- We need 100 a year of a stand that carries one front speaker above the cross bar of a racing cockpit.
- The bar is a 30 mm wide slotted profile. Datum: its top face at the slot's centre line, which takes one M6 slot nut.
- The speaker is an 80 mm cube, 84 mm deep, 0.4 kg. Its only fixing is an M6 insert in the middle of its back, 129 mm above the datum and 16 mm behind it. It faces the driver.
- The fitter turns the speaker about 8° inward when he sets it up.
- A visitor may steady himself on the speaker: 50 N at its centre. A shaker on the same frame makes everything vibrate.

The load is small but sits high, so bending and vibration decide the sheet. I use S355, laser cut, bent once and zinc plated.

The foot carries one 6.6 mm hole, 20 mm from the heel. A single screw lets the fitter turn the post for the toe-in. The leg is 4 mm thick, which puts its front face 16 mm behind that screw, where the speaker's back has to be. The speaker hangs over the foot, and its underside is 89 mm up, so a hex key still gets in.

The post is 25 mm wide, and weakest at the foot's hole, where 18.4 mm is left. At worst the 50 N acts 130 mm from there: 6.5 Nm over 49 mm³, or 133 MPa. A 3 mm sheet would also hold, at 236 MPa, but with 0.42 of the stiffness. Resonance with the shaker remains to be tested. The leg ends 12.5 mm above its hole's centre.

The model, in CadQuery:

```python
"""Speaker post. x runs from the back of the leg toward the driver, so the brief's datum lies at (20, 0, 0)."""

import cadquery as cq

CORNER_R = 3
ANGLE_W = 25
ANGLE_LEG = 30
CLEAR = {3: 3.4, 4: 4.5, 5: 5.5, 6: 6.6, 8: 9}
SPEAKER_POST_H = 129
POST_T, POST_R, POST_HOLE = 4, 4, 20


def bent_angle(foot, height, width, foot_holes, leg_holes, sheet, radius, hole=CLEAR[6]):
    """Its foot lies on z = 0 with holes (x, y), and its upright leg against x = 0 with holes (y, z)."""
    angle = (
        cq.Workplane("XZ")
        .polyline([(0, 0), (foot, 0), (foot, sheet), (sheet, sheet), (sheet, height), (0, height)])
        .close()
        .extrude(width / 2, both=True)
    )
    angle = angle.edges(cq.selectors.NearestToPointSelector((sheet, 0, sheet))).fillet(radius)
    angle = angle.edges(cq.selectors.NearestToPointSelector((0, 0, 0))).fillet(radius + sheet)
    angle = angle.edges("(|Z and >X) or (|X and >Z)").fillet(CORNER_R)

    foot_cut = cq.Workplane("XY").pushPoints(foot_holes).circle(hole / 2).extrude(sheet)
    leg_cut = cq.Workplane("YZ").pushPoints(leg_holes).circle(hole / 2).extrude(sheet)
    return angle.cut(foot_cut).cut(leg_cut)


high_hole = SPEAKER_POST_H
sheet = POST_T
radius = POST_R
far_hole = POST_HOLE

result = bent_angle(
    ANGLE_LEG, high_hole + ANGLE_W / 2, ANGLE_W, [(far_hole, 0)], [(0, high_hole)], sheet, radius
)
```
